- The left half of a trough that catches surplus mortar behind a levelling blade. It meets the right half on the machine's centre line; the maker's folder is too short for the whole.
- Datum: the lower rear edge, on the centre line. Left is as seen from the blade's side.
- Blade: reaches 650 mm to the left and 169 mm forward. Mortar drops off its back 121 mm forward and 124 mm up, and may also spill past its end.
- Blade holder: overhangs from 121 mm forward outward. The space under it is free up to 104 mm high, as far as 135 mm forward.
- Support: an arm 12.7 mm wide under the floor, 150 mm from the centre line, with M5 threads 30 and 85 mm forward. It also rises 2 mm behind the datum, to 41 mm high, and from 111 mm forward, to 79 mm high.
- Load: 10 kg of wet mortar. The trough is lifted at every pass and scraped out often.
- 200 a year.

Wet mortar, frequent scraping and lifting call for a light, smooth channel. It is cut from 2.28 mm aluminium 5052-H32, which folds without cracking and resists damp, and painted once it is welded to the other half. The inside bend radius equals the thickness, so a scraper reaches nearly into the corners.

The half is 725 mm long, 75 mm more than the blade, to catch spill at the back of its end; what leaves the end more than 133 mm forward drops past the trough. It is 109 mm deep from front to back. The front wall is 101 mm high and ends in a 24 mm lip that runs 12 mm under the blade holder, so mortar lands on it and can't fall straight between them. The lip is level and leaves a gap of under 3 mm in front, where thin mortar may run through. The rear wall is 139 mm high, above the blade's back edge, and stops what slides across.

Two 5.5 mm holes in the floor take the arm's screws. The outer end is open, for scraping out; thin mortar may run out there. The inner end is cut square, to be butt welded to the other half and ground flush.

The part in OpenSCAD (millimetres):

```openscad
// Left trough.

$fn = 96;

CLEAR_5 = 5.5;
ARM_X = 150;
TROUGH_L = 1450;
TROUGH_W = 109;
TROUGH_BACK = 139;
TROUGH_FRONT = 101;
TROUGH_LIP = 24;
TROUGH_T = 2.28;
TROUGH_SCREWS = [-30, -85];
BEND_INNER = TROUGH_T;
BEND_OUTER = BEND_INNER + TROUGH_T;
eps = 0.1;

// Points of an arc about c, from angle a to angle b.
function arc(c, r, a, b) =
    let (n = $fn / 4)
    [for (i = [0:n]) let (w = a + (b - a) * i / n) c + r * [cos(w), sin(w)]];

// The section of the folded sheet, drawn in y, z.
module folded() {
    lip = [-TROUGH_W - BEND_INNER, TROUGH_FRONT - BEND_INNER];
    front = [-TROUGH_W + BEND_OUTER, BEND_OUTER];
    back = [-BEND_OUTER, BEND_OUTER];

    polygon(concat(
        [[-TROUGH_W - TROUGH_LIP, TROUGH_FRONT]],
        arc(lip, BEND_INNER, 90, 0),
        arc(front, BEND_OUTER, 180, 270),
        arc(back, BEND_OUTER, 270, 360),
        [[0, TROUGH_BACK], [-TROUGH_T, TROUGH_BACK]],
        arc(back, BEND_INNER, 360, 270),
        arc(front, BEND_INNER, 270, 180),
        arc(lip, BEND_OUTER, 0, 90),
        [[-TROUGH_W - TROUGH_LIP, TROUGH_FRONT + TROUGH_T]]
    ));
}

module left_trough() {
    difference() {
        // two halves, butt welded and ground flush, for a 1250 brake
        translate([-TROUGH_L / 2, 0, 0])
            rotate([90, 0, 90])
                linear_extrude(TROUGH_L / 2)
                    folded();
        for (v = TROUGH_SCREWS)
            translate([-ARM_X, v, -eps])
                cylinder(d = CLEAR_5, h = TROUGH_T + 2 * eps);
    }
}

left_trough();
```
